- Fixes a propeller to a motor that turns clockwise, seen from above, at up to 7,000 rpm. Drag must tighten the propeller's nut, never loosen it.
- Datum: the top face of the motor's bell, 18 mm across.
- Bell: a 4 mm shaft stands 3 mm proud of it. Three M2 threads, 4 mm deep, lie on a 5.5 mm radius and take M2 × 6 cap screws with heads 2 mm high.
- Propeller: hub 6 mm thick with a 6.1 mm bore; a recess 17.4 mm across receives whatever it sits on.
- Above the hub: a 3 mm washer, then an M6 nut with 10 mm of thread.
- Load: 0.35 N·m and 20 N of upward pull.
- 4,000 a year.

Drag holds a clockwise propeller back, which turns its nut anticlockwise on the stud. An M6 left-hand thread tightens that way.

The piece is round and must run true, so it is turned from 6061-T6 in one with its stud. The three screw holes follow on the mill. A 4 mm bore, 3.8 mm deep, centres it on the shaft and clears the shaft's end.

The flange is 17 mm across, to enter the propeller's recess, and 5.6 mm high. Counterbores 2.4 mm deep sink the screw heads below the propeller's seat and leave 3.2 mm under them, so each screw enters the bell 2.8 mm. The torque puts 0.35 / 0.0055 / 3 = 21 N on each.

The stud is 17 mm long: 9 mm for hub and washer, and 8 mm in the nut. Only its last 10 mm are threaded, so the hub sits on plain metal.

The part in build123d (millimetres):

```python
"""Left-hand prop adapter. For the clockwise rotors: M6 left hand, so that the propeller's drag tightens its nut."""

import math
from build123d import *

def sin(degrees):
    return math.sin(math.radians(degrees))


def cos(degrees):
    return math.cos(math.radians(degrees))


LEAD_IN = 0.3
MOTOR_SHAFT = 4
ADAPTER_D = 17
ADAPTER_H = 5.6
STUD_D = 6
STUD_L = 17
ADAPTER_SCREW_R = 5.5
ADAPTER_SEAT = 3.2
PILOT_DEPTH = 3.8


def outline(points):
    """Edges through (r, z) in the XZ plane. A third number is the radius of an arc that ends there: positive if it turns left."""
    edges = []
    for a, b in zip(points, points[1:]):
        p, q = Vector(a[0], 0, a[1]), Vector(b[0], 0, b[1])
        if len(b) == 2:
            edges.append(Edge.make_line(p, q))
        else:
            bulge = b[2] - math.copysign(math.sqrt(b[2] ** 2 - (q - p).length ** 2 / 4), b[2])
            edges.append(Edge.make_three_point_arc(p, (p + q) / 2 + Vector(q.Z - p.Z, 0, p.X - q.X).normalized() * bulge, q))
    return edges


def profile(points):
    """The closed half section of a round piece."""
    return Face(Wire(outline([*points, points[0][:2]])))


ADAPTER_SCREWS = [(ADAPTER_SCREW_R * cos(a), ADAPTER_SCREW_R * sin(a)) for a in (0, 120, 240)]
ADAPTER_PROFILE = ((ADAPTER_D / 2 - 0.3, 0), (ADAPTER_D / 2, 0.3), (ADAPTER_D / 2, ADAPTER_H - 0.3), (ADAPTER_D / 2 - 0.3, ADAPTER_H), (STUD_D / 2, ADAPTER_H),
                   (STUD_D / 2, ADAPTER_H + STUD_L - 0.7), (STUD_D / 2 - 0.7, ADAPTER_H + STUD_L), (0, ADAPTER_H + STUD_L))

with BuildPart() as adapter:
    revolve(profile([(0, PILOT_DEPTH), (MOTOR_SHAFT / 2, PILOT_DEPTH), (MOTOR_SHAFT / 2, LEAD_IN), (MOTOR_SHAFT / 2 + LEAD_IN, 0), *ADAPTER_PROFILE]), Axis.Z)
    with Locations(*((x, y, ADAPTER_H) for x, y in ADAPTER_SCREWS)):
        CounterBoreHole(1.1, 2, ADAPTER_H - ADAPTER_SEAT, ADAPTER_H)

result = adapter.part
```
